- The adjustable one of two guides that hold an upright steel slide in a stone saw's head. It takes up wear.
- Datum: the flat seat on the carriage, and the edge nearest the slide.
- The slide is 29.5 thick, its middle 27 off the seat. It enters 34.75 past the edge, with 8 × 45° bevels on its corners.
- Six M16 threads lie in the seat, 67 from the edge and 100 apart, the lowest 22.5 above the gib's lower end. Three M12 screws push the gib toward the slide from its far side, 100 from the edge.
- A rubber wiper goes under the lower end on two M5 screws, 44 from the edge and 17 each side of the slide's middle.
- Worst load: about 11 kN away from the slide, mostly near one end.
- Greased; slurry nearby. 120 a year.

Cast iron runs well on greased steel and can wear in place of the longer slide. Continuous-cast bar needs no pattern, so each gib is faced to 100 × 59 × 550 and grooved on the mill.

The groove is a 90° vee that bears only on the slide's bevels. One push inward therefore closes play sideways and front to back together. Its root, at 37, is 2.25 clear of the slide's edge, and still 1.25 once the gib has moved in by 1 mm. If 11 kN falls on a third of the length, each flank sees about 4 MPa.

The six holes are 18 mm for M16 screws, which gives 1 mm of adjustment each way. The heads sink 17 deep, so they don't stand out in front. At 59 thick, nearly 17 mm of iron remains ahead of the groove.

A grease nipple at mid-length feeds the root of the vee, and the lower end is tapped for the wiper.

CAD program (FreeCAD, mm):

```python
"""Gib."""

import FreeCAD as App
import Part
from FreeCAD import Vector

UP = Vector(0, 0, 1)
BACK = Vector(0, 1, 0)
GRIND = 0.25
FILM = 0.05  # sideways play for the grease between vee and bevels
OIL_D = 6
CARRIAGE_LOW = 1255
CARRIAGE_HIGH = 1810
GUIDE_IN, GUIDE_W, GUIDE_T, GUIDE_L, GUIDE_GROOVE_Y = 190, 100, 59, 550, 27
GROOVE_W, ROOT_W, ROOT_IN = 30.5, 14, 37  # the slides' bevelled edges run in vees, so the gib takes up play both ways
SCRAPER_SCREWS = [(44, -17), (44, 17)]
GUIDE_Z = (CARRIAGE_LOW + CARRIAGE_HIGH - GUIDE_L) / 2
GUIDE_BOLT_X, GIB_SINK = 257, 17
GIB_BOLT_Z = [1280 + 100 * k for k in range(6)]
SLIDE_W = 450 - 2 * GRIND
SLIDE_T = 30 - 2 * GRIND
SLIDE_BEVEL = 8
ISO = {
    5: {"pitch": 0.8, "core": 4.2, "head": 8.5},
    10: {"pitch": 1.5, "core": 8.5, "head": 16},
    16: {"pitch": 2, "core": 14, "head": 24},
}


def drilled(d, way, depth, points, blind=False):
    tools = []
    for point in points:
        tools.append(Part.makeCylinder(d / 2, depth, point, way))
        if blind:
            tools.append(Part.makeCone(d / 2, 0, 0.3 * d, point + way * depth, way))
    return tools


def tapped(m, way, depth, points, pitch=0):
    d, pilot_depth = pilot(m, depth, pitch or ISO[m]["pitch"])
    return drilled(m, way, depth, points) + drilled(d, way, pilot_depth, points, True)


def pilot(m, depth, pitch):
    """Diameter and depth of the drill that goes ahead of a tap."""
    coarse = ISO[m]["pitch"] == pitch
    return ISO[m]["core"] if coarse else round(2 * (m - pitch)) / 2, depth + 3 * pitch


def greased(way, depth, points):
    """Threads for grease nipples, and the holes that lead on from them."""
    return tapped(10, way, 10, points, 1) + drilled(OIL_D + 2, way, depth, points, True)


SLIDE_EDGE = SLIDE_W / 2 - GUIDE_IN
VEE_POINT = SLIDE_EDGE + SLIDE_T / 2 - SLIDE_BEVEL + FILM  # where the flanks of a guide's vee would meet
GUIDE_GROOVE = [(0, GROOVE_W / 2), (VEE_POINT - GROOVE_W / 2, GROOVE_W / 2), (VEE_POINT - ROOT_W / 2, ROOT_W / 2), (ROOT_IN, ROOT_W / 2)]
GUIDE_HOLE_X = GUIDE_BOLT_X - GUIDE_IN
GIB_SINK_D = ISO[16]["head"] + 3
GIB_BOLTS = [Vector(GUIDE_HOLE_X, -GUIDE_T, z - GUIDE_Z) for z in GIB_BOLT_Z]
GIB_HOLES = drilled(18, BACK, GUIDE_T, GIB_BOLTS)  # with room to set the gib
GIB_NIPPLE = Vector(ROOT_IN, -GUIDE_T, GUIDE_L / 2)
GIB_SMALL_HOLES = greased(BACK, GUIDE_T - GUIDE_GROOVE_Y, [GIB_NIPPLE]) + tapped(5, UP, 10, [Vector(x, y - GUIDE_GROOVE_Y, 0) for x, y in SCRAPER_SCREWS])


def mirrored(half):
    """An outline from the half that lies above the x axis."""
    return [(x, -y) for x, y in half] + half[::-1]


guide = Part.makeBox(GUIDE_W, GUIDE_T, GUIDE_L, Vector(0, -GUIDE_T, 0))

outline = [Vector(x, y - GUIDE_GROOVE_Y, 0) for x, y in mirrored(GUIDE_GROOVE)]
groove = Part.Face(Part.makePolygon(outline + outline[:1])).extrude(UP * GUIDE_L)
guide = guide.cut(groove)

for hole in GIB_HOLES + GIB_SMALL_HOLES + drilled(GIB_SINK_D, BACK, GIB_SINK, GIB_BOLTS):
    guide = guide.cut(hole)

result = guide.removeSplitter()
Part.show(result)
```
